Please design the shaft of a 3,000 rpm servo motor. Positions in mm run rearward from the flange face.

- Output: 24 k6, from -50 to 0, plain, with an M8 centre thread 19 deep.
- Lip seal: 30 bore, from 2 to 9.
- Front bearing: 35 bore, 14 to 31, fixed both ways; a 1.5 mm circlip holds its front.
- Rotor core with end plates: 40 bore, 88.5 to 259.5, shrunk on from the rear. It may come out up to 4 mm long. A 3 x 3 x 140 key sets its angle.
- Rear bearing: 25 bore, 308 to 323.
- Resolver rotor: 17 bore, 329.1 to 355.1, with a 3 x 3 x 12 key in line with the core's, drawn up by an M6 screw and a disc with a 1 mm pilot.

The output carries 75 N m at peak and 1,800 N radially at its middle. Gearbox oil reaches the seal. Quantity: 3,000 a year.

Everything behind the front bearing goes on from the rear, so the diameters fall that way: a 44 mm collar, then 40, 31, 25, 22 and 17. The collar locates the front bearing on one side and the core on the other. Forward of it come 35, 30 and 24.

The weakest place is the relief behind the output end, 23.4 mm across. There 1,800 N at 25 mm gives 36 MPa in bending, and 75 N m gives 30 MPa in shear. C45 carries that without hardening, but the seal's track needs it. At 3,000 rpm the track runs at 4.7 m/s, where seal makers ask for about 55 HRC; plain C45 has some 200 HB, far too soft to keep gearbox oil out of the motor for long. So I have the track induction-hardened to 55 HRC from 1 to 8, ahead of grinding, and deep enough to leave at least 0.5 mm after it.

I turn it from bar, mill both keyways in one setting so that they line up, have the seal's track hardened, and grind the seats between centres. Reliefs 2 mm wide and 0.3 mm deep let the wheel run out at the shoulders. The core seat is 0.06 mm over 40 and carries the torque by its grip; it runs on to 263.5 for a long core. The stub stops 1.5 mm short of the resolver's end, so the disc clamps the resolver and not the shaft.

The model, in FreeCAD:

```python
"""Shaft."""

import math
import FreeCAD as App
import Part
from FreeCAD import Vector

SEAL_BORE = 30  # the track is induction-hardened to 55 HRC from 1 to 8, then ground
SEAL_WIDTH = 7
SEAL_Z = 2
FRONT_BEARING = (35, 72, 17)  # 6207
FRONT_BEARING_Z = 14
SHAFT_CLIP_D = 33
SHAFT_CLIP_SLOT = 1.6
HOUSING_Z = 55
HOUSING_LENGTH = 255
REAR_Z = HOUSING_Z + HOUSING_LENGTH
STACK_Z = 94
SHEET_T = 0.5
SHEETS = 320
STACK = SHEETS * SHEET_T
SHAFT_END_D, SHAFT_END = 24, 50  # IEC 60072 shaft end, k6
CENTRE_THREAD_DEPTH = 19  # DIN 332 DR M8
SHAFT_COLLAR_D = 44
CORE_SEAT_D, CORE_PRESS = 40, 0.06
SHAFT_TAIL_D = 31
SEAT_FIT, END_FIT = 0.005, 0.008  # k5 in a bearing's bore, k6 on the shaft end
RELIEF_WIDTH, RELIEF_DEPTH = 2, 0.3
CORE_KEY = (3, 140, 1.8)  # width and height, length, depth in the shaft; it clocks the packs, and is slim so that the rotor can be balanced
RESOLVER_KEY = (3, 12, 1.8)  # in line with the core's key, so that the resolver's zero lies at a pole
PACKS, PACK_SHEETS = 6, 53  # interlocked in the die; each pack carries one ring of magnets
PACK = PACK_SHEETS * SHEET_T
CORE = PACKS * PACK
PLATE_T = 6
CORE_SPARE = 4  # the seat runs on behind the rear plate, for packs that come out long
REAR_BEARING = (25, 52, 15)  # 6205
REAR_BEARING_Z = REAR_Z - 2
STUB_D, STUB_SHOULDER_D = 17, 22
STUB_THREAD_DEPTH = 15
CLAMP_PILOT = 1
RESOLVER_Z = 19
RESOLVER_LENGTH = 26
RESOLVER_LEAD = 0.1  # its rotor stands further back, as the hot housing outgrows the shaft by 0.2


def half_section(points):
    """Half of a round piece's section, as (radius, z)."""
    return Part.Face(Part.makePolygon([Vector(r, 0, z) for r, z in [*points, points[0]]]))


def ring(inner_d, outer_d, start, end):
    low, height = min(start, end), abs(end - start)
    outer = Part.makeCylinder(outer_d / 2, height, Vector(0, 0, low))
    return outer.cut(Part.makeCylinder(inner_d / 2, height, Vector(0, 0, low)))


FRONT_BEARING_END = FRONT_BEARING_Z + FRONT_BEARING[2]
CORE_Z = STACK_Z + (STACK - CORE) / 2
CORE_START, CORE_END = CORE_Z - PLATE_T, CORE_Z + CORE + PLATE_T
CORE_SEAT_END = CORE_END + CORE_SPARE
SHAFT_CLIP_Z = FRONT_BEARING_Z - SHAFT_CLIP_SLOT
RESOLVER_START = REAR_Z + RESOLVER_Z + RESOLVER_LEAD
STUB_END = RESOLVER_START + RESOLVER_LENGTH - CLAMP_PILOT - 0.5
SHAFT_FRONT = [  # ground seats from the collar outward: diameter, shoulder, far end, chamfer
    (FRONT_BEARING[0] + SEAT_FIT, FRONT_BEARING_END, SEAL_Z + SEAL_WIDTH + 1, 0.5), (SEAL_BORE, SEAL_Z + SEAL_WIDTH + 1, 0, 1), (SHAFT_END_D + END_FIT, 0, -SHAFT_END, 1)]
SHAFT_REAR = [
    (CORE_SEAT_D + CORE_PRESS, CORE_START, CORE_SEAT_END, 1), (SHAFT_TAIL_D, CORE_SEAT_END, REAR_BEARING_Z, 0.5),
    (REAR_BEARING[0] + SEAT_FIT, REAR_BEARING_Z, REAR_BEARING_Z + REAR_BEARING[2] + 1, 1), (STUB_SHOULDER_D, REAR_BEARING_Z + REAR_BEARING[2] + 1, RESOLVER_START, 0.5),
    (STUB_D - 0.02, RESOLVER_START, STUB_END, 0.5)]
SHAFT_RELIEFS = [SHAFT_FRONT[0], SHAFT_FRONT[1], SHAFT_FRONT[2], SHAFT_REAR[0], SHAFT_REAR[2], SHAFT_REAR[4]]
KEYWAYS = [(key, d / 2 - key[2], z) for key, d, z in ((CORE_KEY, CORE_SEAT_D, CORE_Z + CORE / 2), (RESOLVER_KEY, STUB_D, RESOLVER_START + RESOLVER_LENGTH / 2))]  # key, floor, middle


def shaft_steps(steps):
    """The steps of one end as (radius, z), from the collar outward."""
    points = []
    for d, shoulder, end, edge in steps:
        points += [(d / 2, shoulder), (d / 2, end - math.copysign(edge, end - shoulder)), (d / 2 - edge, end)]
    return points


def parallel_key(size, floor, z):
    """DIN 6885 form A, along the shaft, standing on its floor at +y."""
    width, length, _ = size
    r, straight = width / 2, (length - width) / 2
    a, b = Vector(r, floor, z - straight), Vector(r, floor, z + straight)
    c, d = Vector(-r, floor, z + straight), Vector(-r, floor, z - straight)
    slot = Part.Wire([
        Part.LineSegment(a, b).toShape(),
        Part.Arc(b, Vector(0, floor, z + length / 2), c).toShape(),
        Part.LineSegment(c, d).toShape(),
        Part.Arc(d, Vector(0, floor, z - length / 2), a).toShape()])
    return Part.Face(slot).extrude(Vector(0, width, 0))


def countersunk_hole(shape, radius, sink_radius, depth, angle, start, direction):
    shape = shape.cut(Part.makeCylinder(radius, depth, start, direction))
    sink_depth = sink_radius / math.tan(math.radians(angle / 2))
    return shape.cut(Part.makeCone(sink_radius, 0, sink_depth, start, direction))


collar = [(SHAFT_COLLAR_D / 2, FRONT_BEARING_END), (SHAFT_COLLAR_D / 2, CORE_START)]
section = half_section([(0, -SHAFT_END), *shaft_steps(SHAFT_FRONT)[::-1], *collar, *shaft_steps(SHAFT_REAR), (0, STUB_END)])
part = section.revolve(Vector(0, 0, 0), Vector(0, 0, 1), 360)
for d, shoulder, end, _ in SHAFT_RELIEFS:
    part = part.cut(ring(d - 2 * RELIEF_DEPTH, d + 1, shoulder, shoulder + math.copysign(RELIEF_WIDTH, end - shoulder)))
part = part.cut(ring(SHAFT_CLIP_D, FRONT_BEARING[0] + 1, SHAFT_CLIP_Z, FRONT_BEARING_Z))
for size, floor, z in KEYWAYS:
    part = part.cut(parallel_key(size, floor, z))
part = countersunk_hole(part, 8 / 2, 11 / 2, CENTRE_THREAD_DEPTH, 60, Vector(0, 0, -SHAFT_END), Vector(0, 0, 1))  # M8
part = countersunk_hole(part, 6 / 2, 8 / 2, STUB_THREAD_DEPTH, 60, Vector(0, 0, STUB_END), Vector(0, 0, -1))  # M6

result = part
Part.show(result)
```
